Please design the side rail of a wheeled standing aid's base. There is one on each side, so 200 a year.

Measure from the front caster's axis. The rear caster's axis is 788 mm behind it. Each caster sits in a steel socket, 26 mm in diameter, that enters the rail from below and ends 6 mm above the rail's axis. Two cross tubes meet the rail's inner side at its own height, 95 and 339 mm behind the datum. A stiffening sleeve, 28 mm outside with a 2.5 mm wall, lies inside the rail from 255 to 495 mm and has to be fixed to it.

The rear wheels touch the floor 45 mm behind their caster's axis and push up with 550 N. The rail may run 40 mm past the front axis and 50 mm past the rear one. A plug with a 4 mm head closes each end. It is used indoors, knocked about and wiped with disinfectant.

The sleeve sets the bore and the wheel load sets the strength. I take 34 × 2.3 mm tube in S355: its 29.4 mm bore lets the sleeve slide in.

At the rear cross tube the wheels bend the rail with 550 × 0.494 = 272 N·m. The bare tube, with a section modulus of 1,700 mm³, would see 160 MPa. With the sleeve sharing the load it is about 100 MPa. Where the sleeve ends, 186 N·m gives 109 MPa in the bare tube, so the two places are about equally loaded.

The rail is sawn to 857 mm, which leaves 31 mm ahead of the front caster's axis and 38 mm behind the rear one's. Two 26.2 mm holes for the sockets go through the lower wall only, so the top stays whole. Three 8 mm holes, also from below, take plug welds into the sleeve. Powder coat covers the outside.

The part in build123d (millimetres):

```python
"""Rail. Along y, drilled from below for two caster sockets and for the sleeve's plug welds.

y = 0 is the rail's front end, 31 mm ahead of the front caster's axis. CASTER_Y and PLUG_WELDS_Y count from the front plug's face, 4 mm further ahead.
"""

from build123d import *

TUBE_D, TUBE_WALL = 34, 2.3
RAIL_L = 857
PLUG_HEAD = 4
PLUG_WELD_D, PLUG_WELDS_Y = 8, (310, 430, 510)
CASTER_Y = (35, 823)
BOSS_D = 26
DOWN = (Align.CENTER, Align.CENTER, Align.MAX)

with BuildPart() as rail:
    with BuildSketch(Plane.XZ):
        Circle(TUBE_D / 2)
        Circle(TUBE_D / 2 - TUBE_WALL, mode=Mode.SUBTRACT)
    extrude(amount=-RAIL_L)
    with Locations(*[(0, y - PLUG_HEAD) for y in CASTER_Y]):
        Cylinder(BOSS_D / 2 + 0.1, TUBE_D, align=DOWN, mode=Mode.SUBTRACT)
    with Locations(*[(0, y - PLUG_HEAD) for y in PLUG_WELDS_Y]):
        Cylinder(PLUG_WELD_D / 2, TUBE_D, align=DOWN, mode=Mode.SUBTRACT)

result = rail.part
```
